Two legs hang under the nose of a 300 kg vehicle and carry its bumper bar. They stand 111 mm apart, centre to centre.

From the rear edge of the mounting plate's underside:
- The leg is welded under this plate, which is 47 mm long.
- The bar is 25.4 mm square; its centre is 119 mm forward and 176 mm down. One vertical M8 screw from below holds it.
- A 38.1 × 19.05 mm tow tie is welded between the legs, centred 21.5 mm forward and 138 mm down.

Loads:
- 750 N rearward at the bar's tip, 284.5 mm outside the leg. With the lever this puts 2.67 kN on the nearer leg and pulls the other forward with 1.92 kN.
- A 1,500 N forward pull on the tie, shared by both.

The nearer leg's screw should not carry the push. Outdoor use; 120 legs a year.

The push acts 176 mm below the plate, so the leg bends most at its top: 2,672 × 176 = 470 N m. A section 19.05 mm thick and 43 mm long fore and aft holds this at 80 MPa, well inside the 345 that S355 yields at in this thickness. Towing adds far less, about 18 MPa.

Laser-cutting from 19.05 mm plate gives the whole outline at once, with no bend or joint between plate and bar. The foot reaches forward and ends in a flat tip, against which the bar lies. The nearer leg therefore takes its push directly.

Below the tip a lip 9 mm thick and 24 mm long carries the bar, with a 9 mm hole for its M8 screw. On the other leg this screw must hold the bar's 1.92 kN pull.

A 4 mm radius eases the inner corner where foot and upright meet. The leg also has an M5 cross hole and an M4 thread in its front edge.

The model, in build123d:

```python
"""Front bumper leg."""

import math
from functools import cache
from build123d import *

PLATE = 7.94
HEAVY = 19.05
PITCH = {3: 0.5, 4: 0.7, 5: 0.8, 6: 1, 8: 1.25, 10: 1.5}
CLEAR = {3: 3.4, 4: 4.5, 5: 5.5, 6: 6.6, 8: 9, 10: 10.5}
DECK_Z = 342
BUMPER_Y = (540, 559)
BUMPER_Z = (158, 192)
BAR = 25.4
LEG_Y = (421, 464)
LIP_L, LIP_T, LEG_SCREW = 24, 9, (432, 254)
DOWN = (Align.CENTER, Align.CENTER, Align.MAX)
CUT = Mode.SUBTRACT


def half_section(*corners):
    """Half section of a turned piece, from corners (diameter, z) or (diameter, z, chamfer)."""
    points = []
    for k, (d, z, *edge) in enumerate(corners):
        here = Vector(d / 2, z)
        beside = [Vector(c[0] / 2, c[1]) for c in (corners[k - 1], corners[(k + 1) % len(corners)])]
        points += [here + (p - here).normalized() * edge[0] for p in beside] if edge else [here]
    with BuildSketch(Plane.XZ) as section:
        Polygon(*points, align=None)
    return section.sketch


@cache
def hole_form(*corners):
    return Solid.revolve(half_section(*corners).face(), 360, Axis.Z)


def point(d, angle=140):
    """Length of a drill's point."""
    return d / 2 / math.tan(math.radians(angle / 2))


def tapped(m, depth, pitches=3):
    """A blind tapped hole under each current location, drilled some pitches deeper than its thread."""
    core, floor = round(m - PITCH[m] + 0.049, 1), depth + pitches * PITCH[m]
    add(hole_form((0, 0), (m, 0), (m, -depth), (core, -depth), (core, -floor), (0, -floor - point(core))), mode=CUT)


def bored(d, depth):
    """A plain hole or counterbore under each current location."""
    Cylinder(d / 2, depth, align=DOWN, mode=CUT)


def spots(normal, points):
    """Places on a face that looks along normal."""
    return [Location(Plane(p, z_dir=normal)) for p in points]


def bumper_leg(bar_y, bar_z):
    """x, y are the vehicle's distance from its middle, and its z. The bar lies on its lip and against its tip."""
    low, high, tip = bar_z - BAR / 2, bar_z + BAR / 2, bar_y - BAR / 2
    with BuildPart() as leg:
        with BuildSketch() as outline:
            Polygon((LEG_Y[0], low), (tip - BAR - LIP_T, low), (tip - BAR, low - LIP_T), (tip + LIP_L, low - LIP_T), (tip + LIP_L, low), (tip, low),  # the lip
                    (tip, high), (LEG_Y[1], high + 6), (LEG_Y[1], DECK_Z - PLATE), (LEG_Y[0], DECK_Z - PLATE), align=None)
            fillet(outline.vertices().sort_by_distance((LEG_Y[1], high + 6))[0], 4)
        extrude(amount=HEAVY / 2, both=True)
        with Locations(*spots((0, -1, 0), [(bar_y, low - LIP_T, 0)])):
            bored(CLEAR[8], LIP_T)
    return leg.part


with BuildPart() as leg:
    add(bumper_leg(BUMPER_Y[0], BUMPER_Z[0]))
    with Locations(LEG_SCREW):
        Hole(5 / 2)
    with Locations(*spots((1, 0, 0), [(LEG_Y[1], LEG_SCREW[1], 0)])):
        tapped(4, 8)

result = leg.part
```
